- Holds a robot finger's root pivot behind the palm plate. 3,200 a year, four per hand.
- Datum, mm: X = 0 on the plate's back face, Y = 0 at the lower bolt and positive toward the wrist, Z = 0 on the face toward the finger.
- Plate: a prong from Z = 2.3 to 14.3, with M3 bolts at Y = 0 and -10, Z = 8.3.
- Pivot: M3 screw along Z at X = 9.5, Y = -5. The finger turns on a 0.5 mm washer on the Z = 0 face.
- An M2 nut on the finger, 4.7 across corners, reaches past Z = 0. It circles the pivot at 11.5 mm radius, from 41° (open) to -15° (closed), measured from X toward Y.
- If an open finger is forced back beyond 41°, the bracket must catch that nut.
- Loads: 10 N from the pushrod. With 5 N on the closed finger, the pivot is pulled toward the plate and away from the wrist with about 28 N. Indoors, dry.

The pivot stands square to the plate's bolts, so the part is an angle: 1.21 mm stainless 304, laser cut, bent once and tumbled. The inside radius is 1.25 mm, about one thickness.

The foot is 19 mm long and 12 mm high, and spreads the clamping over the prong. Its 3.4 mm bolt holes start 4.1 mm beyond the bend. The web carries the pivot in a 3.2 mm hole with a 5 mm radius of steel about it.

From the web a spur reaches out beside the nut's open position. Its edge lies 2.35 mm from the nut's centre, half the width across corners. The nut therefore just clears it in normal travel however it is turned, and meets it only when the finger is forced back. On the closing side the web is cut away, so the nut swings free.

The part in CadQuery (millimetres):

```python
"""Knuckle bracket."""

from math import cos, radians, sin, sqrt
import cadquery as cq

PLATE = 4
BRACKET = 1.21
BEND_R = 1.25
BEND = BEND_R + BRACKET  # from a bracket's outer face to the end of its bend
M3_HOLE = 3.2
BOLT_HOLE = 3.4
M2_CORNERS = 4.7
PRONG_NEAR = -4.5
PRONG_FAR = 7.5
PRONG_MID = (PRONG_NEAR + PRONG_FAR) / 2  # its bolts stand in the middle, 2 d from both edges


def polar(r, angle):
    return cq.Vector(r * cos(radians(angle)), r * sin(radians(angle)))


WEB_Z = 6.8  # outer face of the pivot brackets' webs
FOOT_H = WEB_Z + PRONG_MID + 3.7  # from the web to the far edge of a knuckle foot
PIVOT = (13.5, 5)
BOLTS = [(0, -PRONG_MID), (10, -PRONG_MID)]
BALL_R, BALL_ANGLE = 11.5, -113
OPENED = 72  # angle of the root segment at its open stop


def bracket(web, span, height, bolts, pin, pin_d):
    """An angle: the web lies on z = 0 and runs along +x; the foot stands on x = 0."""
    width = span[1] - span[0]
    outer = BEND - BEND / sqrt(2)
    inner = BEND - BEND_R / sqrt(2)
    bend = (
        cq.Workplane("XZ", origin=(0, span[1], 0))
        .moveTo(0, BEND)
        .threePointArc((outer, outer), (BEND, 0))
        .lineTo(BEND, BRACKET)
        .threePointArc((inner, inner), (BRACKET, BEND))
        .close()
        .extrude(width)
    )
    foot = (
        cq.Workplane("XY", origin=(0, span[0], BEND))
        .box(BRACKET, width, height - BEND, centered=False)
        .edges("|X and >Z")
        .fillet(1.5)
    )
    bolt_holes = cq.Workplane("YZ").pushPoints(bolts).circle(BOLT_HOLE / 2).extrude(BRACKET)
    pin_hole = cq.Workplane("XY").pushPoints([pin]).circle(pin_d / 2).extrude(BRACKET)
    return (
        cq.Workplane("XY")
        .placeSketch(web)
        .extrude(BRACKET)
        .union(bend)
        .union(foot)
        .cut(bolt_holes)
        .cut(pin_hole)
    )


def web_outline(corners, discs):
    """Rounded at its free corners, square where it meets the bend."""
    shape = cq.Sketch().polygon([*corners, corners[0]]).vertices("not <X").fillet(1).reset()
    for centre, r in discs:
        shape = shape.push([centre]).circle(r).reset()
    return shape.clean()


# Carries the root pivot. Its spur clears the corners of the M2 nut on the finger's ball stud, and catches it
# only when an open finger is forced back
span, pin = (-14.5, 4.5), cq.Vector(PIVOT[0] - PLATE, -PIVOT[1])
slant = -OPENED - BALL_ANGLE
spur = [
    (pin + polar(r, slant) + polar(M2_CORNERS / 2, slant + 90)).toTuple()
    for r in (4, BALL_R + 2)
]
web = web_outline([(BEND, span[0]), (12, -9), *spur, (17, 6.8), (BEND, span[1])], [(pin, 5)])

result = bracket(web, span, FOOT_H, [(-y, WEB_Z - z) for y, z in BOLTS], pin, M3_HOLE)
```
